- Lower seat and guide for 18 disc springs in a clamp's pull rod.
- Datum: the face on which the lowest spring bears with its rim.
- Springs: 80 mm outside, 41 mm inside; 96.9 mm high as fitted, 90 mm when flat. They must never be pressed flat.
- Above them lies a plate with a recess 41 mm wide, whose floor is 103.9 mm from the datum.
- Below, an M24 nut, 36 mm across flats, draws the part up along a 24 mm stud.
- Load: 67.5 kN at each stroke; the springs' inner edges rub on whatever guides them.
- Greased, indoors.
- 120 a year.

One turned piece does three jobs: seat, guide and stop.

The seat is a flange 80 mm in diameter and 12 mm thick, as wide as the springs. Their rims load it near 78 mm while the nut holds it at the middle. Ignoring hoop stiffness, that bends the flange at the sleeve's root with about 415 MPa, which rules out mild steel. I choose 42CrMo4.

The sleeve is 40.5 mm outside, 0.5 mm under the springs' bore, and is ground. The piece is nitrided, because the discs' hard edges would score a soft surface.

Its length of 99.9 mm guides every disc and enters the upper plate by 3 mm. After 4 mm of travel it meets the recess's floor, with 2.9 mm still left before the springs are flat.

The 24.5 mm bore slides on the stud and leaves an 8 mm wall.

CAD program (CadQuery, mm):

```python
"""Spring seat. Its sleeve guides every disc, and meets the floor of the plate's recess before they lie flat."""

import cadquery as cq

ROOT_R = 0.8
STUD_BORE = 24.5
SPRING_D = 80
PACKS = 6
PACK_T = 15
PACK_DISH = 1.15
SPRING_SEAT_T = 12
SLEEVE_D = 40.5
SLEEVE_LAP = 3  # the sleeve passes the last disc and enters the plate
SPRING_LONG = PACKS * (PACK_T + PACK_DISH)

d, top = SLEEVE_D, SPRING_LONG + SLEEVE_LAP

result = (
    cq.Workplane("XZ")
    .moveTo(STUD_BORE / 2, -SPRING_SEAT_T)
    .lineTo((SPRING_D - 8) / 2, -SPRING_SEAT_T)
    .lineTo(SPRING_D / 2, 4 - SPRING_SEAT_T)
    .lineTo(SPRING_D / 2, 0)
    .lineTo(d / 2 + ROOT_R, 0)
    .tangentArcPoint((d / 2, ROOT_R), relative=False)
    .lineTo(d / 2, top - 1)
    .lineTo((d - 2) / 2, top)
    .lineTo(STUD_BORE / 2, top)
    .close()
    .revolve(360, (0, 0), (0, 1))
)
```
